Second shaft of a small servo's reduction: this gear takes the motor's drive and passes it on more slowly. Heights are from its thrust face, the top of a fixed boss of 2.9 mm round the pin.

- Pin: 1.49 mm, ground.
- Motor pinion: 9 teeth, module 0.2, shift +0.5, centre 5.7 mm away, from −1.4 to −0.4 mm; reduce 5.33:1. Backlash 0.04 mm, 0.008 of it from the pinion.
- Next wheel: 47 teeth, module 0.2, shift −0.5, centre 6.0 mm away, from 1.1 to 1.9 mm; this gear's teeth give 0.008 mm of backlash.
- Floor at −1.3 mm. Another gear stands on this one at 2.2 mm.
- Stall: 3 N from the motor, 10 N at the next wheel. Up to 4,500 rpm, greased.
- Hob limit module 0.3; no reaming or grinding under 2 mm.
- 12,000 a year.

The motor's pinion lies below the thrust face and the next wheel above it, so the gear has to reach down over the boss. I give it a hollow hub, 4.6 mm outside and 3.2 mm inside, which clears the boss by 0.15 mm all round. The boss can then support the pin higher up.

The ratio and centres fix 48 and 13 teeth at module 0.2. That is too fine for the hob, so wheel, hub and pinion are moulded as one in 16MnCr5, sized in the bore and case-hardened. The wheel's face is 0.7 mm, enough for 3 N.

The hub ends 0.4 mm under the next wheel, which would otherwise run into it. The 1.5 mm bore runs on the pin for 2.2 mm and leaves a 0.4 mm rim under the pinion's teeth. Above them a plain nose, 0.1 mm high, gives the upper gear a smooth face to stand on.

The part in build123d (millimetres):

```python
"""First gear. Runs on the gear pin; its hollow hub lets the pin's boss reach up close to the loaded gear.
Drawn upward from the wheel's underside, 1.1 mm below the thrust face. WHEEL_Z, GEAR_TOP, PIN_BOSS_TOP and BELL_TOP are heights from the case's underside, where the thrust face is at 19.7"""

import math
from build123d import *

SNUG_PLAY = 0.02
LEAD_IN = 0.15
STAGES = [(0.2, 9, 48, 0.7), (0.2, 13, 47, 0.8), (0.2, 12, 48, 1.5), (0.3, 11, 31, 2.7)]
PRESSURE_ANGLE, SHIFT = 20, 0.5  # pinions are shifted out, wheels in
BACKLASH = [0.04, 0.03, 0.024, 0.016]  # by stage: widest at the motor, where a tight mesh would stall it and play hardly reaches the horn
PINION_THINNING = 0.008  # the wheels' teeth give the rest of the backlash
TOPPING, ROOT_ROUNDING = 0.1, 0.25  # in modules; pinions of under 12 teeth are topped to keep a land
WHEEL_Z = [18.6, 20.8, 21.9, 23.7]
GEAR_TOP = [WHEEL_Z[2], 23.6, 26.5]
GEAR_NOSE = 0.1  # a plain thrust face above each pinion's teeth
GEAR_BORE = [1.5, 1, 1.5]
PIN_BOSS_TOP = 19.7
BELL_D, BELL_BORE, BELL_TOP = 4.6, 3.2, 20.4  # the first gear's hollow hub, over the pin's boss
UP = (Align.CENTER, Align.CENTER, Align.MIN)


def level(z):
    return Plane.XY.offset(z)


def polar(radius, angle):
    return radius * math.cos(math.radians(angle)), radius * math.sin(math.radians(angle))


def from_below(x, y, z):
    return Plane((x, y, z), z_dir=(0, 0, -1))


def tip_diameter(module, teeth, shift):
    return module * (teeth + 2 + 2 * shift - (2 * TOPPING if teeth < 12 else 0))


def root_diameter(module, teeth, shift):
    return module * (teeth - 2.5 + 2 * shift)


def flank(module, teeth, shift, thinning):
    """One flank from the root's rounding to the tip, as (radius, angle from the tooth's middle): radial under the base circle, then three points of the involute."""
    pressure = math.radians(PRESSURE_ANGLE)
    base = module * teeth / 2 * math.cos(pressure)
    root = root_diameter(module, teeth, shift) / 2 + ROOT_ROUNDING * module
    tip = tip_diameter(module, teeth, shift) / 2
    at_base = (math.pi / 2 + 2 * shift * math.tan(pressure) - thinning / module) / teeth + math.tan(pressure) - pressure
    start = max(base, root)
    rolls = [(r, math.acos(base / r)) for r in (start, (start + tip) / 2, tip)]
    points = [(r, math.degrees(at_base - math.tan(roll) + roll)) for r, roll in rolls]
    return [(root, points[0][1]), *points] if root < base else points


def gear_outline(module, teeth, shift, thinning=PINION_THINNING):
    """Spur teeth, with one tooth on +x."""
    side, pitch = flank(module, teeth, shift, thinning), 360 / teeth
    (root, foot), (tip, land) = side[0], side[-1]
    with BuildSketch(mode=Mode.PRIVATE) as outline:
        with BuildLine(mode=Mode.PRIVATE) as tooth:
            for hand in (-1, 1):
                points = [polar(r, hand * angle) for r, angle in side]
                ThreePointArc(points[-3:])
                if len(points) > 3:
                    Line(points[:2])
            ThreePointArc([polar(tip, angle) for angle in (-land, 0, land)])
            ThreePointArc(polar(root, foot), polar(root_diameter(module, teeth, shift) / 2, pitch / 2), polar(root, pitch - foot))
        make_face([edge.rotate(Axis.Z, k * pitch) for k in range(teeth) for edge in tooth.edges()])
    return outline.sketch


bore = GEAR_BORE[0]
number = 0
bore = bore
bell = True

(module, _, teeth, face), (pinion_module, pinion_teeth, _, _) = STAGES[number:number + 2]
length = GEAR_TOP[number] - WHEEL_Z[number]
thrust_face = PIN_BOSS_TOP - WHEEL_Z[number] if bell else 0
with BuildPart() as gear:
    with BuildSketch():
        add(gear_outline(module, teeth, -SHIFT, BACKLASH[number] - PINION_THINNING))
    extrude(amount=face)
    with BuildSketch(level(face)):
        add(gear_outline(pinion_module, pinion_teeth, SHIFT))
    extrude(amount=length - GEAR_NOSE - face)
    Cylinder((root_diameter(pinion_module, pinion_teeth, SHIFT) - SNUG_PLAY) / 2, length, align=UP)
    if bell:
        Cylinder(BELL_D / 2, BELL_TOP - WHEEL_Z[number], align=UP)
        Cylinder(BELL_BORE / 2, thrust_face, align=UP, mode=Mode.SUBTRACT)
    with Locations(from_below(0, 0, thrust_face)):
        CounterSinkHole(bore / 2, GEAR_BORE[number] / 2 + LEAD_IN / 2, length)

result = gear.part
```
